Background: a drone's antenna mast stands upright in flight and folds 90 degrees toward the nose for transport. This part is its fixed half-hinge.

Datum: centre of the part on the deck, y aft, z up.

- Deck: 1.5 mm plate. Two M3 x 6 screws come up through it at x = ±10.5.
- Mast foot: 6 mm round bar with a ball-shaped end, centred on the hinge. The hinge axis runs across at z = 13, on a 2 mm steel pin that must stay fixed in this part.
- A lock nut comes down the mast. Its skirt, 12.1 mm in bore and 4 mm deep, goes over the top of this part, and its inner face bears on the end at z = 19.
- The mast must not go past upright or below level.
- Load: 1.6 N at 157 mm above the hinge, any direction.
- 120 a year, used in rain.

The nut asks for a round stud, so the part is turned from 6061-T6: a 12 mm stud, 19 mm high, on a 28 mm flange. The flange is 5 mm thick and holds 4.5 mm of each deck screw.

One milled slot, 6.1 mm wide and open toward the nose, does the rest. Its round back stops the mast upright, with 0.05 mm of play. Its floor at z = 9.95 lies just under the folded bar, whose underside is at z = 10, and stops it level. No separate stops are needed.

The cheeks beside the slot are about 3 mm thick. The pin's hole is reamed to 1.98 mm through both, so the 2 mm pin is a press fit here. With the nut home, the load's 0.25 N m is held over about 4 mm between hinge and skirt, some 63 N, which is light for the stud. A 0.7 mm chamfer on the top guides the skirt on.

CAD program (CadQuery, mm):

```python
"""Mast base. A stud whose slot opens toward the nose: its back stops the mast upright, its floor stops it folded."""

import math
import cadquery as cq

M3 = 3
MAST_FLANGE_D, MAST_FLANGE_T, MAST_SCREW_PCD = 28, 5, 21
STUD_D = 12
STUD_H = 19
MAST_PIN_HOLE = 1.98
MAST_PIN_Z = 13
KNUCKLE_D = 6


def polar(radius, angle):
    return radius * math.cos(math.radians(angle)), radius * math.sin(math.radians(angle))


def circle_of(diameter, count=4, start=0):
    return [polar(diameter / 2, start + 360 * k / count) for k in range(count)]


slot = (
    cq.Workplane("XY", origin=(0, -STUD_D / 2, MAST_PIN_Z - KNUCKLE_D / 2 - 0.05))
    .slot2D(STUD_D + KNUCKLE_D + 0.1, KNUCKLE_D + 0.1, 90)
    .extrude(STUD_H)
)
screw_holes = (
    cq.Workplane("XY")
    .pushPoints(circle_of(MAST_SCREW_PCD, 2))
    .circle(M3 / 2)
    .extrude(MAST_FLANGE_T)
)
pin_hole = (
    cq.Workplane("YZ", origin=(0, 0, MAST_PIN_Z))
    .circle(MAST_PIN_HOLE / 2)
    .extrude(STUD_D, both=True)
)

base = (
    cq.Workplane("XY")
    .circle(MAST_FLANGE_D / 2)
    .extrude(MAST_FLANGE_T)
    .union(cq.Workplane("XY").circle(STUD_D / 2).extrude(STUD_H))
    .faces(">Z")
    .edges()
    .chamfer(0.7)
    .cut(slot)
    .cut(screw_holes)
    .cut(pin_hole)
)

result = base
```
